Thirty times a year we need the lower of two parallel beams that raise and lower a lifting arm. Along its centre line from the fork pivot, cross bosses 49.8 mm in diameter and 152.5 mm long sit at 0, 420 and 1,350 mm. The middle one is split, and a cylinder's rod eye reaches its pin from below; the eye's neck is 50 mm wide along the beam and 24 mm across it. The beam swings 31 degrees up and down while the rod stays nearly upright. The far end carries 3.2 kN, the cylinder holds it up at 420 mm, and up to 19 kN presses along the beam. With the arm out sideways, up to 3.4 kN m twists it. The fork's face lies 60 mm behind the first pivot, and a bearing housing 56 mm beyond the last. A rest buffer meets the underside 40 mm below the centre line. Side faces must stay within 152 mm. Indoors.

Bending and twist together call for a closed tube, and the bosses need width, so I saw a 140 x 80 x 4 box tube in S355 to 1,422 mm and drill it. Half its height gives the 40 mm that the buffer expects.

Every cross hole is 50 mm, which leaves 0.2 mm to weld the bosses in. Three more such holes at 36 mm pitch open the floor under the rod: a slot 122 mm long. At 31 degrees the neck needs 53 mm to each side and has 58 at its edges, where the slot's round ends close in. The roof stays whole.

The weakest section is there: 3.2 kN x 930 mm on 29,700 mm³ is 100 MPa, and 19 kN on 1,069 mm² adds 18. The slot also opens the tube to twist: 3.4 kN m x 61 mm, half the slot's length, on a warping modulus of 1.6 million mm⁴ gives up to 130 MPa at its ends. Even all added up, that is 248 MPa, under the 355 of S355. The ends run 36 mm past the pivots. Tilted, their corners reach 51.5 mm, and so clear the housing by 4.5 mm.

The part in FreeCAD (millimetres):

```python
"""Lower beam."""

import FreeCAD as App
import Part
from FreeCAD import Vector

BEAM, LEVER = 1350, 420  # from the fork pivot to the head pivot, and to the rod pin
BEAM_W = 140
BEAM_H = 80
BEAM_WALL = 4
BEAM_END = 36
BOSS = 50
SLOT_PITCH = 36  # the rod eye's slot is three holes, cut like the beam's others
Y = Vector(0, 1, 0)
Z = Vector(0, 0, 1)


def rounded_bar(w, h, radius):
    """A bar along the beam, with its long edges rounded."""
    length = BEAM + 2 * BEAM_END
    bar = Part.makeBox(length, w, h, Vector(-BEAM_END, -w / 2, -h / 2))
    long_edges = [e for e in bar.Edges if e.BoundBox.XLength > length / 2]
    return bar.makeFillet(radius, long_edges)


roof_holes = (BOSS, [])
floor_holes = (BOSS, [(LEVER + k * SLOT_PITCH, 0) for k in (-1, 0, 1)])

tube = rounded_bar(BEAM_W, BEAM_H, 1.5 * BEAM_WALL).cut(
    rounded_bar(BEAM_W - 2 * BEAM_WALL, BEAM_H - 2 * BEAM_WALL, 0.5 * BEAM_WALL)
)
for x in (0, LEVER, BEAM):
    tube = tube.cut(Part.makeCylinder(BOSS / 2, 2 * BEAM_W, Vector(x, -BEAM_W, 0), Y))
for way, (d, places) in ((1, roof_holes), (-1, floor_holes)):
    for x, y in places:
        start = Vector(x, y, way * BEAM_H / 2)
        tube = tube.cut(Part.makeCylinder(d / 2, BEAM_WALL + 1, start, Z * -way))

result = tube.removeSplitter()
Part.show(result)
```
